On a powered hand exoskeleton, this part takes two drive wires to the thumb's first cage. Measured from the base hinge axis, a 1.2 mm rod hooks in 9 mm behind and 14 mm above, with up to 31 N; a 1 mm link hooks in 48 mm ahead and 14.5 mm above, with up to 33 N, its line as much as 28° off the cage's side. The part sits on the flat outer side of that cage: a 1.4 mm rail centred 1.85 mm above the axis, with the feet of two 1.8 mm arches lying on it. Rivet heads 3.5 mm across stand on the same side at 0 and 44 mm. Both wires arrive already bent and swing in their holes. One is needed a year, for indoor use.

Two hooks lie beyond the ends of a rail, so the part is a bar with an open triangle leaning out at each end. For one piece, half-hard brass sheet, laser-cut and tinned, gives both hole positions without tooling and solders to copper.

The bar is 2.9 mm high, 2.65 mm under the triangles' windows, and covers both the rail and most of the arch feet above it. Its round ends stop 1 mm short of the rivet heads. The triangles have 2.4 mm bars and 4.4 mm bosses. The holes are 2 mm for the rod and 1.4 mm for the link, so that a bent end can be worked through and can tilt.

The sheet is 0.8 mm thick. The link's slanted pull puts 15 N sideways on the front boss, 10.5 mm above the bar. The two bars that hold this boss stand 12.3 and 19.7 mm out, and stiffness falls with the cube of length, so the short front one takes four fifths: 12 N × 12.3 mm = 148 N·mm on 2.4 × 0.8² / 6 = 0.256 mm³, about 580 MPa, and twist adds to it. Half-hard brass yields near 350 MPa, so a front triangle of single sheet would bend at a stall. It therefore has a second 0.8 mm triangle of the same outline and window, soldered on its outer face over the bar and up to 4 mm from the hole's centre, clear of the link's bent end. With 1.6 mm bars the stress is about 145 MPa. Where the second triangle ends, 15 N × 4 mm = 60 N·mm on a single sheet 4.3 mm wide makes about 130 MPa. A stall with the thumb straight is the case to test.

The model, in CadQuery:

```python
"""Thumb side plate."""

import cadquery as cq

WIRE = 1.4
SEAM = 0.05  # solder gap
LAP = WIRE + SEAM  # centre to centre of two soldered wires
EYE_R = 1.85
PLATE_T, PLATE_BAR, PLATE_BOSS, PLATE_CORNER = 0.8, 2.4, 4.4, 0.5
POST_BASE, POST_HOLE = 15, 1.4  # the side plate's triangle, and the hole in its apex
THUMB_LEVER_AT, THUMB_LEVER_HOLE = (-9, 14), 2  # in the thumb's side plate
DOUBLER_GAP = 4  # from the centre of the link's hole to the second triangle, clear of the link's bent end
THUMB_FIRST, THUMB_POST = 44, (4, 14.5)
RAIL_Z = EYE_R


def truss(rear, front, triangles):
    """A bar from rear to front along a rail, and open triangles on it: the ends of each base, the apex."""
    on_bar = lambda x: (x, RAIL_Z + LAP / 2)
    part = (
        cq.Workplane("XY")
        .center(*on_bar((rear + front) / 2))
        .slot2D(front - rear + 2 * LAP, 2 * LAP)
        .extrude(PLATE_T)
    )
    for start, end, apex, _ in triangles:
        corners = [on_bar(start), on_bar(end), apex]
        part = part.union(
            cq.Workplane("XY").polyline(corners).close().offset2D(PLATE_BAR / 2).extrude(PLATE_T)
        )
    for start, end, apex, _ in triangles:
        corners = [on_bar(start), on_bar(end), apex]
        window = (
            cq.Workplane("XY")
            .polyline(corners)
            .close()
            .offset2D(-PLATE_BAR / 2)
            .extrude(PLATE_T)
            .edges("|Z")
            .fillet(PLATE_CORNER)
        )
        part = part.cut(window)
    for *_, apex, bore in triangles:
        part = part.union(cq.Workplane("XY").moveTo(*apex).circle(PLATE_BOSS / 2).extrude(PLATE_T))
        part = part.cut(cq.Workplane("XY").moveTo(*apex).circle(bore / 2).extrude(PLATE_T))
    return part


end = THUMB_FIRST - PLATE_BAR - 1
lever = (PLATE_BAR + 1, THUMB_FIRST - POST_BASE - PLATE_BAR - 1, THUMB_LEVER_AT, THUMB_LEVER_HOLE)

post = (THUMB_FIRST - POST_BASE, end, (THUMB_FIRST + THUMB_POST[0], THUMB_POST[1]), POST_HOLE)

# A second triangle, soldered on the outer face of the front one, which the link pulls sideways
doubler = truss(THUMB_FIRST - POST_BASE, end, [post]).cut(
    cq.Workplane("XY").moveTo(*post[2]).circle(DOUBLER_GAP).extrude(1.5 * PLATE_T, both=True)
)

result = truss(PLATE_BAR + 1, end, [post, lever]).union(doubler.translate((0, 0, PLATE_T)))
```
